This cover closes one side of a robot's hip, two servos screwed together, on either leg, against knocks. From the crossing of their axes (x along the pitch axis, y rearward, z toward the servos' free ends) the other cover meets it at x = 0, with a screw pillar ending there at y −19, z 11.5; the servos and their screw heads fill x to 16, y −12 to 44 and z −11.5 to 33.5, with an M2 thread at x 12, y 36, z 7, and a plate screwed on in front fills x to 11.5, y to −15.6 with its screw heads, and z −7.5 to 10. A 19 mm disc, or a slimmer bearing, stands out past x 19 on the pitch axis and another disc to y 47.5 on the roll axis, with a 10 mm bearing to y −23.9 at its front end, a bracket arm 13 mm wide swings from −10 to 45° at y −23.5 to −20.5, leads enter at y 11 to 31 from −z and one leaves at y 27 toward +z, and the thigh passes at x 18.3; 4,000 a year.

The room decides this cover: screw heads reach 16 mm from the seam, and the thigh passes at 18.3 mm. A 1.4 mm wall with its outside at 18 mm leaves 0.6 mm inside and 0.3 mm outside.

It carries no joint load, so tough, cheap ABS is enough. Injection moulding suits a drafted shell that opens fully at the seam: every gap for leads, bracket arm and roll disc starts at the rim, so the tool needs no slides. The pitch disc passes through a 20.5 mm hole, 0.75 mm clear all round. The rim is also open at the front servo's free end, whose corner would otherwise meet the sloping wall.

Two tubes carry screw seats down from the wall. One stands on the servo's side at the M2 thread; the other ends at the seam, on the opposite cover's pillar. Their floors are 1 mm thick, so an M2 × 6 screw keeps 5 mm of thread in the servo, and a 2 × 8 tapping screw 7 mm in the pillar.

The part in CadQuery (millimetres):

```python
"""Hip cover top."""

import math
import cadquery as cq

SERVO_W = 24
SERVO_H = 32
SERVO_SIDE, SERVO_TOP = SERVO_W / 2, SERVO_H / 2
SIDE_X, SIDE_Z = (-4.5, 7, 22), 8  # M2 fixings in both sides
WALL, FLOOR = 1.4, 1  # covers; under a screw's head
CLEAR_D = 2.2  # for 2 mm screws
CUP_D = 6.8
WELL_D = 4.4
HORN_WINDOW_D = 20.5
CHEEK = 3
BUSH_SEAT = 3.5
ROLL_Y = SERVO_SIDE + SERVO_TOP  # the roll servo stands behind the pitch servo
IDLER_HUB = 5
ROLL_FRONT = -SERVO_SIDE - IDLER_HUB - BUSH_SEAT
BLOCK_SIDE, BLOCK_EDGE = 18, 2.4
CORNERS = ((-26.4, -17, 4, 0.6), (46.2, -14.2, 3.5), (46.2, 35.9, 3), (-7, 35.9, 5), (-26, 22, 5, 0.4))
BEND = ((1, 2), (0, 1.6), (0, 0), (0, 0), (0.8, -2.8))
MOUTH, SLOT = 26, -6.2
BLOCK_POST, BLOCK_FIXING, SHIN_LEAD_Y = (-19, 11.5), (ROLL_Y + SIDE_Z, SIDE_X[1]), 27
X = cq.Vector(1, 0, 0)
Y = cq.Vector(0, 1, 0)
SIDEWAYS = cq.Plane.named("YZ")


def tan(degrees):
    return math.tan(math.radians(degrees))


def outline(corners):
    """A face through corners, each rounded by its radius; a fourth number bows the next side outward."""
    sketch = cq.Workplane("XY").moveTo(*corners[0][:2])
    for a, b in zip(corners, (*corners[1:], corners[0])):
        sketch = sketch.sagittaArc(b[:2], -a[3]) if len(a) > 3 else sketch.lineTo(*b[:2])
    face = cq.Face.makeFromWires(sketch.close().val())
    for u, v, radius, *_ in corners:
        corner = min(face.Vertices(), key=lambda vertex: math.hypot(vertex.X - u, vertex.Y - v))
        face = face.fillet2D(radius, [corner])
    return face


def section(corners, inset, height):
    wire = outline(corners).outerWire()
    if abs(inset) > 1e-6:
        wire = wire.offset2D(-inset, "intersection")[0]
    return wire.moved(cq.Location(cq.Vector(0, 0, height)))


def bent(corners, bend, share):
    return tuple((u + du * share, v + dv * share, *rest) for (u, v, *rest), (du, dv) in zip(corners, bend))


def block_form(inset=0):
    """An outline raised from its plane with draft, topped flat, its edge rounded. With inset, the room inside a wall that thick.
    BEND curves the sides: it says how far each corner has moved at the top."""
    low, top = (-1 if inset else 0), BLOCK_SIDE - inset
    levels = (low, (low + top) / 2, top)
    sections = [section(bent(CORNERS, BEND, (z / BLOCK_SIDE) ** 2), inset + z * tan(1), z) for z in levels]
    body = (
        cq.Workplane(obj=cq.Solid.makeLoft(sections))
        .clean()
        .faces(">Z")
        .edges()
        .fillet(max(BLOCK_EDGE - inset, 0.5))
    )
    return cq.Workplane(obj=body.val().moved(cq.Location(SIDEWAYS)))


def opening(u0, v0, u1, v1, height, start=-2):
    """A gap in a cover's rim, from the seam up to height."""
    return (
        cq.Workplane("YZ")
        .workplane(offset=start)
        .center((u0 + u1) / 2, (v0 + v1) / 2)
        .rect(u1 - u0, v1 - v0)
        .extrude(height - start, taper=3)
    )


def rod(at, way, diameter, length, draft=0):
    if draft:
        return cq.Solid.makeCone(diameter / 2, diameter / 2 + length * tan(draft), length, at, way)
    return cq.Solid.makeCylinder(diameter / 2, length, at, way)


def cup(at, way, length=50):
    """A tube that carries a screw's seat down from the wall; its closed end is at."""
    return cq.Workplane(obj=rod(at, way, CUP_D, length, 0.6))


def well(at, way, length=50, floor=FLOOR, diameter=WELL_D, hole=CLEAR_D):
    """The hollow of a cup and the hole in its floor."""
    return [rod(at + way * floor, way, diameter, length, 0.6), rod(at - way * 0.01, way, hole, floor + 1)]


def block_openings():
    inside = BLOCK_SIDE - WALL - 0.05
    return [
        opening(-45, MOUTH - 1, 0, 55, inside),  # the pitch servo's far end
        opening(ROLL_FRONT - CHEEK - 1.3, -30, ROLL_FRONT + 1.6, SLOT + 0.7, BLOCK_SIDE + 1),  # the front cheek swings here
        # the hip's and the shin's go in at -z, and the shin's out at +z
        opening(11, -25, SHIN_LEAD_Y + 4, -8, inside),
        opening(SHIN_LEAD_Y - 4, 30, SHIN_LEAD_Y + 4, 45, inside),
        rod(cq.Vector(0, ROLL_Y + SERVO_TOP - 1, 0), Y, HORN_WINDOW_D, 20),  # the roll horn
    ]


def block_cover():
    post, fixing = cq.Vector(0, *BLOCK_POST), cq.Vector(SERVO_SIDE, *BLOCK_FIXING)
    cover = block_form().cut(block_form(WALL))
    for gap in block_openings():
        cover = cover.cut(gap)

    # Cups, ended inside the wall that they grow from.
    form = block_form(WALL / 2)
    for at in (post, fixing):
        cover = cover.union(cup(at, X).intersect(form))

    for hollow in (*well(post, X), *well(fixing, X), rod(cq.Vector(0, 0, 0), X, HORN_WINDOW_D, 30)):
        cover = cover.cut(hollow)
    return cover


result = block_cover()
```
